A circuit breaker may be closed only in its test and its service position, 600 mm apart. A bar fixed to the standing front beam tells it where it is: the truck slides along the bar, and a rod on the truck feels the bar's top edge.

- Lengths count back from the beam's rear face, depths down from the bar's top edge.
- The rod is 10 mm in diameter and lies across the bar. At 35 mm (test) and 635 mm (service) its axis must sink to a depth of 6 mm.
- Within 4.3 mm of travel from either place it must have risen 6 mm, and it must stay up in between. It weighs on the bar with about 10 N.
- The bar runs through a plastic guide with a slot 6.4 mm wide and 30.4 mm high.
- Its rear end is screwed to a yoke between 648 and 664 mm: two M6 at 656 mm, depths 8 and 22 mm.
- Up to 1 kN pulls along the bar.
- 500 a year, indoors with condensation.

Two V notches in a flat bar give the signal. The bar is laser-cut from 6 mm S235, 30 mm high to suit the guide and 664 mm long, welded to the beam and zinc-plated.

The notches' flanks rise at 55 degrees. Over 4.3 mm of travel they lift the rod 4.3 × tan 55° = 6.1 mm, just what is asked. Pushing 10 N up that slope takes about 10 × tan 55° = 14 N before friction, which nobody will notice at the crank.

The rod rests on both flanks and stays 2 mm clear of the rounded floor, so it centres itself without play. The upper corners have a 5 mm radius, over which the rod rolls smoothly onto the top edge.

Under a notch 16.8 mm of height remain. A pull of 1 kN gives 1000 / (6 × 16.8) = 10 MPa. It acts 6.6 mm above the middle of that section, which adds 1000 × 6.6 / 282 = 23 MPa of bending.

The model, in build123d:

```python
"""Guide bar. The interlock rod drops into its two notches, so that the breaker can be closed in the test and the service position only.

Drawn in the breaker's frame: the beam's rear face is y = 540, from which the bar runs back toward -y, and the bar's top edge is z = 130.
"""

import math
from build123d import *

SIDES = (-1, 1)
CLEAR = {3: 3.4, 4: 4.5, 5: 5.5, 6: 6.6, 8: 9, 10: 11, 12: 13.5, 16: 17}  # clearance holes
O = (0, 0)
TRAVEL = 600
YOKE_Y, YOKE_T = -108, 16
BEAM_Y = 560
BEAM_D = 40
BEAM_BACK = BEAM_Y - BEAM_D / 2
GUIDE_BAR_T = 6
GUIDE_BAR_H = 30
GUIDE_BAR_Z = 115
RAMP = 55
YOKE_SCREW = 7
BAR_TOP = GUIDE_BAR_Z + GUIDE_BAR_H / 2
FEELER_Y = 505
FEELER_Z = 124
FEELER_D = 10
YOKE_SCREWS_AT = [(YOKE_Y - YOKE_T / 2, GUIDE_BAR_Z + s * YOKE_SCREW) for s in SIDES]
X, Y, Z = Vector(1, 0, 0), Vector(0, 1, 0), Vector(0, 0, 1)
CUT = Mode.SUBTRACT


def outline(*corners):
    """A face in the XY plane through corners (u, v) or (u, v, radius)."""
    if sum(a[0] * b[1] - a[1] * b[0] for a, b in zip(corners, corners[1:] + corners[:1])) < 0:
        corners = corners[::-1]
    points, runs = [Vector(c[0], c[1]) for c in corners], []
    for k, (corner, p) in enumerate(zip(corners, points)):
        if len(corner) == 2:
            runs.append([p])
            continue
        a, b = (points[k - 1] - p).normalized(), (points[(k + 1) % len(points)] - p).normalized()
        half = math.acos(a.dot(b)) / 2
        leg, sag = corner[2] / math.tan(half), corner[2] / math.sin(half) - corner[2]
        runs.append([p + a * leg, p + (a + b).normalized() * sag, p + b * leg])
    edges = []
    for run, following in zip(runs, runs[1:] + runs[:1]):
        if len(run) == 3:
            edges.append(Edge.make_three_point_arc(*run))
        if (following[0] - run[-1]).length > 1e-6:
            edges.append(Edge.make_line(run[-1], following[0]))
    return Face(Wire(edges))


def prism(face, axis, start, end, mode=Mode.ADD):
    """Extrudes a face along an axis; its (u, v) are the other two coordinates in the order x, y, z."""
    plane, way = {"x": (Plane.YZ.offset(start), X), "y": (Plane.XZ.offset(-start), Y), "z": (Plane.XY.offset(start), Z)}[axis]
    extrude(plane * face, amount=end - start, dir=way, mode=mode)


def rounds(d, axis, start, end, *places, mode=Mode.ADD):
    """Cylinders along an axis, at places given by the other two coordinates."""
    k, turn = {"x": (0, (0, 90, 0)), "y": (1, (90, 0, 0)), "z": (2, (0, 0, 0))}[axis]
    with Locations(*[(*p[:k], (start + end) / 2, *p[k:]) for p in places or [O]]):
        Cylinder(d / 2, abs(end - start), rotation=turn, mode=mode)


def holes(d, axis, start, end, *places):
    rounds(d, axis, start, end, *places, mode=CUT)


def notched_bar(*notches):
    foot = BAR_TOP - GUIDE_BAR_H
    with BuildPart() as bar:
        prism(outline((YOKE_Y - YOKE_T, foot), (BEAM_BACK, foot), (BEAM_BACK, BAR_TOP), *notches, (YOKE_Y - YOKE_T, BAR_TOP)), "x", -GUIDE_BAR_T / 2, GUIDE_BAR_T / 2)
        holes(CLEAR[6], "x", -GUIDE_BAR_T, GUIDE_BAR_T, *YOKE_SCREWS_AT)
    return bar.part


apex = FEELER_Z - FEELER_D / 2 / math.cos(math.radians(RAMP))
half = (BAR_TOP - apex) / math.tan(math.radians(RAMP))

result = notched_bar(*[c for y in (FEELER_Y, FEELER_Y - TRAVEL) for c in ((y + half, BAR_TOP, 5), (y, apex, 2), (y - half, BAR_TOP, 5))])
```
